A cargo drone of 70 kg loaded lands on four legs, each splayed 25° from vertical. It may touch down at 1.5 m/s, and there is no other spring, so each leg takes about 20 J without staying bent.

Measure along the leg from its upper end. A socket of 25.2 mm bore holds the first 47 mm, with an M4 bolt across it at 28 mm, square to the plane of the splay. A clamp of 25.1 mm bore grips at 232 mm, for the cargo deck's stay. A rubber foot, bore 25 mm and 22 mm deep, goes over the lower end and adds 8 mm of sole, 46 mm across, which stands on its edge.

The upper end starts 25 mm below the frame's belly. The hold reaches 420 mm below the belly when full and needs 180 mm of free height. Mud and rain are normal. 240 a year.

The leg has to be a spring, so the material is chosen by the energy it stores before it yields. A 25 × 2.5 mm tube of 7075 bends over 606 mm from the socket's mouth to the sole. It reaches 500 MPa at 453 N m, which is 747 N across the leg, and has then stored 747² × 0.606³ / (6 × E × I) = 26 J. That covers the 20 J.

The same tube in 6061 would yield at about 270 MPa and hold under 8 J. With a 1.5 mm wall, 7075 would hold about 17 J. Both fail.

The length is 645 mm. The belly then stands about 627 mm above the ground, so the full hold keeps some 207 mm.

It is stock tube, sawn, drilled and then anodised, because bare 7075 pits in mud and rain. The only holes are 4.5 mm, on both sides at 28 mm. They lie on the neutral axis of the splay's bending, and inside the socket.

CAD program (OpenSCAD, mm):

```openscad
// Leg.

$fn = 96;

CLEARANCE_4 = 4.5;
LEG_D = 25;
LEG_WALL = 2.5;
LEG_L = 645;
SOCKET_SEAT = 28;
SOCKET_BOLT = 56;

LEG_HOLES = [for (side = [1, -1]) [SOCKET_BOLT - SOCKET_SEAT, side, CLEARANCE_4]];

// A hole down from the current location.
module sink(d, depth) {
    translate([0, 0, -depth])
        cylinder(d = d, h = depth);
}

module pipe(d, wall, length, holes) {
    difference() {
        rotate([90, 0, 90])
            linear_extrude(length)
                difference() {
                    circle(d / 2);
                    circle(d / 2 - wall);
                }
        for (hole = holes)
            translate([hole[0], 0, 0])
                rotate([90 * hole[1], 0, 0])
                    sink(hole[2], d);
    }
}

pipe(LEG_D, LEG_WALL, LEG_L, LEG_HOLES);
```
